We need the closed end of a 12 mm bore air cylinder that works at up to 8 bar. Measure from the barrel's upper end face, z up, on the bore's axis.

The barrel is 27 mm square, with size 8 sensor slots on three sides, 5.3 mm at the mouth. It brings an O-ring 13 × 1 in its end seat, 15 mm in diameter. Two M4 tie screws pass at (8, −8) and (−8, 8); their heads are 7.6 mm wide and 5.5 high and may not stand out, because the top is a standard accessory face with a 9 H9 centring recess and 4 mm holes at (8, 8) and (−8, −8). At the end of its stroke the piston's 10 mm cushion stops at z = −3, and its 6 mm nose reaches 4 mm further. Air comes through an M5 fitting on the front. Room above: 12 mm. Quantity: 1,500 a year.

Air pushes the cap off with at most 177 mm² × 0.8 MPa = 141 N, shared by two screws, so the room for heads and air passages sets the size rather than strength. The blank is sawn from extruded 6063 profile that already has the sensor slots, then milled and anodised.

At 10.5 mm high, the cap takes the screw heads in 8.6 mm bores 5.7 deep. They end 0.2 mm below the top and keep 4.8 mm of metal under them. A spigot 3 mm long enters the barrel with 0.04 mm of play and is the piston's stop.

A blind 7.5 mm bore clears the piston's nose and meets the port's 1.5 mm air hole. It ends 2.4 mm below the floor of the centring recess. A slot across the spigot's end, 2 mm wide, lets air past the cushion when the piston starts back.

The part in CadQuery (millimetres):

```python
"""Upper cap."""

import cadquery as cq

LEAD_IN = 0.3                                   # chamfer on bores, spigots and shaft ends
PLAY = 0.04                                     # running and locating fits, taken off the shaft
PITCH = {2: 0.4, 2.5: 0.45, 3: 0.5, 4: 0.7, 5: 0.8, 18: 0.75}
CLEARANCE = {2: 2.4, 2.5: 2.9, 3: 3.4, 4: 4.5}
CAP_W = 27.5
CAP_H = 10.5
BORE = 12
FLANK_RUN, FLANK_DROP, FLANK_R = 4.3, 2, 15
SLOT_MOUTH, SLOT_W, SLOT_LIP, SLOT_FLOOR = 5.3, 6.2, 1, 8.5         # for size 8 proximity switches
TIE_HOLES, MOUNT_HOLES = [(8, -8), (-8, 8)], [(8, 8), (-8, -8)]
RECESS_D, RECESS_H, MOUNT_BORE, MOUNT_BORE_H, TIE_BORE, TIE_BORE_H = 9, 2.1, 6, 3.5, 8.6, 5.7
PORT_Y, PORT_Z, PORT_THREAD, AIR_HOLE, AIR_BORE, AIR_SLOT = 2, 6, 4.5, 1.5, 7.5, (2, 0.8)
SPIGOT_H = 3


def both_sides(half):
    """The corners on the +y side, followed by their mirror images."""
    return half + [(x, -y, r) for x, y, r in reversed(half) if y]


def outline(corners):
    points = [c[:2] for c in corners]
    sketch = cq.Sketch().polygon(points + points[:1])
    for x, y, r in corners:
        if r:
            sketch = sketch.vertices(cq.selectors.NearestToPointSelector((x, y, 0))).fillet(r).reset()
    return sketch


def cylinder_corners(width):
    """Port face toward +x, a sensor slot in each of the other three."""
    h = width / 2
    slot = [(SLOT_MOUTH / 2, h, 0.4), (SLOT_MOUTH / 2, h - SLOT_LIP, 0.4), (SLOT_W / 2, h - SLOT_LIP - 0.5, 0.4), (SLOT_W / 2, SLOT_FLOOR, 0.5)]
    front = [(h, h - FLANK_DROP, 0.6), (h - FLANK_RUN, h, FLANK_R)] + slot
    return both_sides(front + [(-x, y, r) for x, y, r in reversed(front)] + [(-y, x, r) for x, y, r in slot])


def drilled_depth(d, depth):
    return depth + 2 * PITCH[d]


def chamfer_bores(body, d, lead_in):
    """Breaks the top edge of every bore of diameter d."""
    rims = body.faces(">Z").edges("%CIRCLE").filter(lambda e: abs(e.radius() - d / 2) < 1e-3)
    return rims.chamfer(lead_in)


top = cq.Workplane("XY", origin=(0, 0, CAP_H))
underside = cq.Workplane("XY", origin=(0, 0, -SPIGOT_H))
port = cq.Workplane("YZ", origin=(CAP_W / 2, PORT_Y, CAP_H - PORT_Z))

spigot = cq.Workplane("XY").circle((BORE - PLAY) / 2).extrude(-SPIGOT_H).faces("<Z").edges().chamfer(LEAD_IN)
cap = cq.Workplane("XY").placeSketch(outline(cylinder_corners(CAP_W))).extrude(CAP_H).union(spigot)

# centring recess 9 H9
cap = cap.copyWorkplane(top).circle(RECESS_D / 2).cutBlind(-RECESS_H)
cap = chamfer_bores(cap, RECESS_D, LEAD_IN)

cap = cap.copyWorkplane(top).pushPoints(TIE_HOLES).cboreHole(CLEARANCE[4], TIE_BORE, TIE_BORE_H)
cap = cap.copyWorkplane(top).pushPoints(MOUNT_HOLES).cboreHole(4, MOUNT_BORE, MOUNT_BORE_H)
cap = chamfer_bores(cap, MOUNT_BORE, LEAD_IN / 2)

cap = cap.cut(underside.circle(AIR_BORE / 2).extrude(SPIGOT_H + CAP_H - PORT_Z + AIR_HOLE))

# Lets the air round the cushion when the piston rests on this cap.
cap = cap.cut(underside.box(2 * BORE, *AIR_SLOT, centered=(True, True, False)))

cap = (
    cap.cut(port.circle(5 / 2).extrude(-PORT_THREAD))
    .cut(port.circle((5 - PITCH[5]) / 2).extrude(-drilled_depth(5, PORT_THREAD)))
    .cut(port.circle(AIR_HOLE / 2).extrude(-(CAP_W / 2 - PORT_Y)))
)

result = cap
```
